The camera of our crop robot stands on a shelf that rides up and down a mast. Positions are from the camera's pan axis and the shelf's top face.

- Camera foot: round, 145 mm across, four M4 screws on a 120 mm circle at 45° to the axes.
- Network coupler: M22 thread, on the pan axis, going down through the shelf.
- Carrier plate: upright, its face 98 mm behind the axis, with three M5 threads 20 mm down, at the middle and 28 mm to each side.
- Cable clip: M5, on the left side, 72.5 mm behind the axis and 20 mm down.

The load is 28 N on the pan axis, plus a 70 N push in any direction, 303 mm up. People brush against the shelf, and the air is damp. One per robot, ten a year.

A flat sheet would sag and shake the picture, so the shelf is a tray: 3 mm 5052, 188 × 150 mm, with 32 mm flanges on all four sides. It is laser-cut, folded, tumbled for safe edges and anodised.

The corners stay open, which avoids welding. That makes the rear bend the weak place, as only the top sheet reaches it. A forward push and the weight give 70 × 0.303 + 28 × 0.098 = 24 N m there. On 135 mm of 3 mm sheet that is about 119 MPa: safe, but springy. Two more 5.5 mm holes, 78 mm behind the axis and 28 mm to each side, therefore take corner brackets under the shelf, in line with the outer carrier screws.

The rear flange has three 5.5 mm holes for the carrier, and the left one has a hole for the clip. A 22.3 mm hole in the middle takes the coupler, and four of 4.5 mm the camera's foot.

The part in build123d (millimetres):

```python
"""Camera shelf."""

from build123d import *

CLEAR = {2: 2.4, 2.5: 2.9, 3: 3.4, 4: 4.5, 5: 5.5}  # ISO 273 medium
BRACKET_HOLE = 17
SWITCH_HOLE = 22.3
MAST_X = 235
MAST_D = 40
MAST_FRONT = MAST_X + MAST_D
TABLE_X = MAST_FRONT + 3
TABLE_T = 14
SHELF_PLATE_T = 12
CLIP_EAR = 11.5
TRAY_CLIP_X = 318
CAMERA_X = 402
TRAY_X, TRAY_L, TRAY_W, TRAY_H, TRAY_T, TRAY_SCREW_DOWN, TRAY_SCREW_Y = TABLE_X + TABLE_T + SHELF_PLATE_T, 188, 150, 32, 3, 20, (-28, 0, 28)
TRAY_BRACE_Y = TRAY_SCREW_Y[::2]  # brackets under the shelf
FOOT_PCD = 120


def at(origin, up=(0, 0, 1), along=None):
    """A place with its z axis along `up` and its x axis along `along`."""
    return Location(Plane(origin=origin, x_dir=along, z_dir=up))


def folded(points, thickness, radius, plane):
    """The section of bent sheet, from the corners of its middle line."""
    with BuildSketch(plane) as sketch:
        with BuildLine():
            FilletPolyline(*points, radius=radius + thickness / 2)
        trace(line_width=thickness)
    return sketch.sketch


TRAY_CORNER = 2 * TRAY_T + 1.5  # from a corner to the end of a flange
TRAY_BRACE_SCREWS = [(TRAY_X + TRAY_T + BRACKET_HOLE - CAMERA_X, y) for y in TRAY_BRACE_Y]

t, x0, x1, y = TRAY_T, TRAY_X - CAMERA_X + TRAY_T / 2, TRAY_X + TRAY_L - CAMERA_X - TRAY_T / 2, (TRAY_W - TRAY_T) / 2
with BuildPart() as tray:
    extrude(folded([(x0, -TRAY_H), (x0, -t / 2), (x1, -t / 2), (x1, -TRAY_H)], t, t, Plane.XZ), TRAY_W / 2 - TRAY_CORNER, both=True)
    extrude(folded([(-y, -TRAY_H), (-y, -t / 2), (y, -t / 2), (y, -TRAY_H)], t, t, Plane.YZ.offset((x0 + x1) / 2)), TRAY_L / 2 - TRAY_CORNER, both=True)
    Hole(SWITCH_HOLE / 2, t)
    with PolarLocations(FOOT_PCD / 2, 4, 45):
        Hole(CLEAR[4] / 2, t)
    with Locations(*[at((x0 + t / 2, v, -TRAY_SCREW_DOWN), (1, 0, 0)) for v in TRAY_SCREW_Y]):
        Hole(CLEAR[5] / 2, t)
    with Locations(*TRAY_BRACE_SCREWS):
        Hole(CLEAR[5] / 2, t)
    with Locations(at((TRAY_CLIP_X + CLIP_EAR - CAMERA_X, TRAY_W / 2, -TRAY_SCREW_DOWN), (0, 1, 0))):
        Hole(CLEAR[5] / 2, t)

result = tray.part
```
